The drive of a vacuum valve lifts out for service. This ring, at the top of the valve's stainless body, is what the drive bolts down to and seals on.

Heights are from its top face, downwards:
- Body tube: 42.4 mm outside, 39.2 mm bore; its end is 4 mm down.
- The plate above is 57 mm across, with a spigot 39.96 mm in diameter and 2.3 mm long that centres in this part. The faces meet metal to metal.
- A 40 × 1.8 mm O-ring lies round the spigot.
- Four M4 screws on a 50.8 mm circle, at 45° to the side port, reach 6 mm down. Together they carry up to 2,670 N.
- Test helium must be able to reach the O-ring from outside.
- Vacuum inside; baked at 150 °C. No blind holes open to the vacuum.

3,000 a year are needed.

I match the plate's 57 mm and make the ring 5 mm thick in 304, turned. The holes are tapped right through, so the screws have 5 mm of thread: 670 N each / (π × 4 × 5 / 2) = 21 MPa.

The O-ring lies in a recess 44.6 mm across and 1.35 mm deep, which squeezes the 1.8 mm cord by 25%. The recess has no inner wall, because the plate's spigot backs the ring there. That saves width: only 1.1 mm is left between the recess and the screw holes, and 1.1 mm outside them.

A 40 mm bore, 2.6 mm deep, centres the spigot with 0.3 mm to spare below it. The tube's socket is just 1 mm deep, which keeps the weld low and away from the seal. Face, recess and bore are finished after welding, since the heat moves them. Two grooves, 2 mm wide and 0.3 mm deep, lead helium from the rim to the O-ring.

CAD program (build123d, mm):

```python
"""Body flange. z runs up from its underside; the top face, from which the brief measures down, is at z = 5."""

from build123d import *

WELD_PLAY = 0.1
EDGE = 0.3  # broken edges
BODY_D, BODY_BORE = 42.4, 39.2
FLANGE_D = 57
FLANGE_T = 5
FLANGE_SOCKET = 1  # shallow, so that the weld lies below the spigot and far from the seal
BOLTS, BOLT_CIRCLE, BOLT_START = 4, 50.8, 45
CAP_D = 4
GASKET_ID = 40
GLAND_D = 44.6
GLAND_H = 1.35
VENT_W, VENT_H = 2, 0.3  # leak-test grooves
REGISTER_H = 2.6
DOWN = (Align.CENTER, Align.CENTER, Align.MAX)


def half_section(*corners):
    """A sketch to revolve about z, from (diameter, z) corners."""
    with BuildSketch(Plane.XZ) as sketch:
        Polygon(*[(d / 2, z) for d, z in corners], align=None)
    return sketch.sketch


def rims(part, d):
    """The circular edges of that diameter, lowest first."""
    return part.edges().filter_by(GeomType.CIRCLE).filter_by(lambda e: abs(2 * e.radius - d) < 1e-3).sort_by(Axis.Z)


socket, gland, register = BODY_D + WELD_PLAY, FLANGE_T - GLAND_H, FLANGE_T - REGISTER_H
with BuildPart() as part:
    revolve(half_section((socket, 0), (FLANGE_D, 0), (FLANGE_D, FLANGE_T), (GLAND_D, FLANGE_T), (GLAND_D, gland), (GASKET_ID, gland),
                         (GASKET_ID, register), (BODY_BORE, register), (BODY_BORE, FLANGE_SOCKET), (socket, FLANGE_SOCKET)))
    chamfer(rims(part, FLANGE_D), EDGE)
    with PolarLocations(BOLT_CIRCLE / 2, BOLTS, BOLT_START):
        Hole(CAP_D / 2)
    with Locations((0, 0, FLANGE_T)):
        Box(VENT_W, 2 * FLANGE_D, VENT_H, align=DOWN, mode=Mode.SUBTRACT)

result = part.part
```
